A housing is wanted that carries a robot vacuum's brush motor and the gears to its roller, keeps their grease in and dust out, and bolts to a flat wall at z = 0. From the roller's axis along one line, the gear axes lie at 0, 17.5, 30.8 and 44.3 mm, with tip radii of 9.8, 9.1, 10.9 and 3.7 mm, all below z = 10; the first turns in a bronze bush of 13 mm outside diameter from z = -0.8 to 4.2, in a 16.2 mm hole in the wall, the next two on 2 mm steel pins, and the last is the motor's, whose 10 mm boss and two M2.5 holes 16 mm apart face z = 0 from behind. The wall offers screw holes at 23.5 mm, 16.4 mm to each side of the line; the worst pin load is 44 N at a jam, and 30,000 a year are needed.

The bearings that set the gears' spacing go into one moulded ABS piece: bush, pins and motor are located by the same half of the mould. It is an open tray 10 mm deep, drafted to draw straight, and a separate cover closes it.

The outline wraps the gear row closely, with walls of about 1.4 mm. At the roller's end about 0.5 mm is left beside the tips.

The plate is 1.8 mm thick. Pins press into bores of 1.98 mm. Their far ends need support in the cover, so the case sees less than half of the 44 N, under 22 / (2 × 1.5) = 7.3 MPa on the 1.5 mm of bore that the lead-in leaves.

A 16 mm boss stands through the wall's hole and seats the bush against a shoulder. Six crush ribs, 0.1 mm tight, grip it, since a drafted bore alone would hold it only at one end. Two ears reach the wall's screw holes, and four bosses round the rim take the cover's screws.

The part in build123d (millimetres):

```python
"""Gearbox case."""

from functools import cache
from math import acos, copysign, cos, degrees, radians, sin, tan
from build123d import *

CUT = Mode.SUBTRACT
SIDES = (1, -1)  # of the line of gear axes
DRAFT = 0.6  # degrees, on the tray's walls, the screws' bosses and pilot holes, and the bush's bore
LEAN = tan(radians(DRAFT))
THIN = 2.0
PILOT_22, CLEAR_22, BOSS_22 = 1.7, 2.5, 4.6  # thread-forming screw 2.2
PIN_D = 2
GEARBOX_DEPTH = 10
GEARBOX_PLATE = 1.8
ROLLER_STAGE, ROLLER_TRAIN = (0.5, 12, 42), (0.7, 14, 24, 26)  # module, then teeth from driver to driven
IDLER_U = ROLLER_TRAIN[0] * (ROLLER_TRAIN[2] + ROLLER_TRAIN[3]) / 2
MIDDLE_U = IDLER_U + ROLLER_TRAIN[0] * (ROLLER_TRAIN[1] + ROLLER_TRAIN[2]) / 2
MOTOR_U = MIDDLE_U + ROLLER_STAGE[0] * (ROLLER_STAGE[1] + ROLLER_STAGE[2]) / 2
GEARBOX_HULL = [(0, 11.8), (MIDDLE_U, 13.2), (MOTOR_U, 12.6)]
GEARBOX_SCREWS, GEARBOX_MOUNTS = [(6, 13.2), (-2, -12.8), (37, 14), (44, -13.8)], [(23.5, 16.4), (23.5, -16.4)]
GEARBOX_PINS = [(IDLER_U, 0), (MIDDLE_U, 0)]
SOCKET_BUSH_Z = -0.8
SOCKET_BUSH_L = 5
ROLLER_MOTOR_PITCH = 16
SOCKET_D = 10
SOCKET_BOSS_D = 16


def polar(r, angle, centre=(0, 0)):
    return (centre[0] + r * cos(radians(angle)), centre[1] + r * sin(radians(angle)))


def discs(points, d, z=0, plane=Plane.XY):
    with BuildSketch(plane.offset(z)) as sketch:
        with Locations(*points):
            Circle(d / 2)
    return sketch.sketch


def disc(d, z=0, at=(0, 0), plane=Plane.XY):
    return discs([at], d, z, plane)


def oval(length, width, z=0, at=(0, 0), angle=0, plane=Plane.XY):
    with BuildSketch(plane.offset(z)) as sketch:
        with Locations(at):
            SlotOverall(length, width, rotation=angle)
    return sketch.sketch


def outline(points, z=0, r=0, grow=0, plane=Plane.XY):
    """A polygon, grown by so much all round, with corners of radius r."""
    clockwise = sum((b[0] - a[0]) * (b[1] + a[1]) for a, b in zip(points, [*points[1:], points[0]])) > 0
    with BuildSketch(plane.offset(z)) as sketch:
        Polygon(*(points[::-1] if clockwise else points), align=None)
        if grow:
            offset(amount=grow, kind=Kind.INTERSECTION)
        if r:
            fillet(sketch.vertices(), r)
    return sketch.sketch


def hull(stations, z=0, grow=0):
    """The outline round circles (x, radius) that lie in a row."""
    rings = [(x, r + grow) for x, r in stations]
    with BuildSketch(Plane.XY.offset(z)) as sketch:
        for (xa, ra), (xb, rb) in zip(rings, rings[1:]):
            a = degrees(acos((ra - rb) / (xb - xa)))
            Polygon(polar(ra, -a, (xa, 0)), polar(rb, -a, (xb, 0)), polar(rb, a, (xb, 0)), polar(ra, a, (xa, 0)), align=None)
        for x, r in rings:
            with Locations((x, 0)):
                Circle(r)
    return sketch.sketch


def extrude_drafted(sketch, amount, taper=DRAFT, mode=Mode.ADD):
    """An extrusion that narrows as it goes, with true planes and cones whichever way it runs."""
    solids = []
    for face in sketch.faces():
        place = Plane(face.center(), z_dir=face.normal_at()).location
        flat = place.inverse() * face
        solid = Solid.extrude_taper(flat, flat.normal_at() * abs(amount), taper)
        solids.append(place * (solid if solid.center().Z * amount > 0 else solid.mirror(Plane.XY)))
    add(solids, mode=mode)


def pilots(points, d, z, depth):
    """Cored holes for thread-forming screws, a little over size at the mouth."""
    extrude_drafted(discs(points, d + 0.1, z), amount=depth, mode=CUT)


def bore(d, z0, z1, at=(0, 0), leads=(0.3, 0)):
    """A plain hole, with a lead-in at z0 and at z1."""
    r, (low, high) = d / 2, leads
    wall = [*([(r + low, z0), (r, z0 + low)] if low else [(r, z0)]), *([(r, z1 - high), (r + high, z1)] if high else [(r, z1)])]
    profile = outline([(0, z0), *wall, (0, z1)], plane=Plane((*at, 0), x_dir=(1, 0, 0), z_dir=(0, -1, 0)))
    revolve(profile, Axis((*at, 0), (0, 0, 1)), mode=CUT)


def seat(d, mouth, floor, at=(0, 0)):
    """The seat of a bush of diameter d: a drafted bore with a lead-in, and six straight crush ribs that are 0.1 tight."""
    extrude_drafted(disc(d + 0.2 + 2 * abs(mouth - floor) * LEAN, mouth, at), amount=floor - mouth, mode=CUT)
    for a in range(0, 360, 60):
        extrude(discs([polar(d / 2 + 0.45, a, at)], 1, mouth), amount=floor - mouth)
    extrude_drafted(disc(d + 0.8, mouth, at), amount=copysign(0.7, floor - mouth), taper=35, mode=CUT)


@cache
def make_gearbox_case():
    with BuildPart() as case:
        extrude_drafted(hull(GEARBOX_HULL), amount=GEARBOX_DEPTH)
        extrude_drafted(discs(GEARBOX_SCREWS, BOSS_22 + 0.4), amount=GEARBOX_DEPTH)
        for u, v in GEARBOX_MOUNTS:
            extrude(oval(10, 6, 0, (u, v - copysign(2, v)), 90), amount=THIN)
        extrude(discs(GEARBOX_MOUNTS, CLEAR_22), amount=THIN, mode=CUT)
        extrude_drafted(hull(GEARBOX_HULL, GEARBOX_DEPTH, -1.45), amount=GEARBOX_PLATE - GEARBOX_DEPTH, mode=CUT)
        pilots(GEARBOX_SCREWS, PILOT_22, GEARBOX_DEPTH, -GEARBOX_DEPTH)
        extrude(disc(SOCKET_BOSS_D), amount=-GEARBOX_PLATE)
        extrude(disc(SOCKET_BOSS_D, GEARBOX_PLATE), amount=2.4)
        seat(13, SOCKET_BUSH_Z + SOCKET_BUSH_L, SOCKET_BUSH_Z)
        extrude(disc(SOCKET_D + 0.8, SOCKET_BUSH_Z), amount=-THIN, mode=CUT)
        for pin in GEARBOX_PINS:
            bore(PIN_D - 0.02, 0, GEARBOX_PLATE, pin, (0, 0.3))
        extrude(disc(10.2, 0, (MOTOR_U, 0)), amount=THIN, mode=CUT)
        extrude(discs([(MOTOR_U, s * ROLLER_MOTOR_PITCH / 2) for s in SIDES], 2.7), amount=THIN, mode=CUT)
    return case.part


result = make_gearbox_case()
```
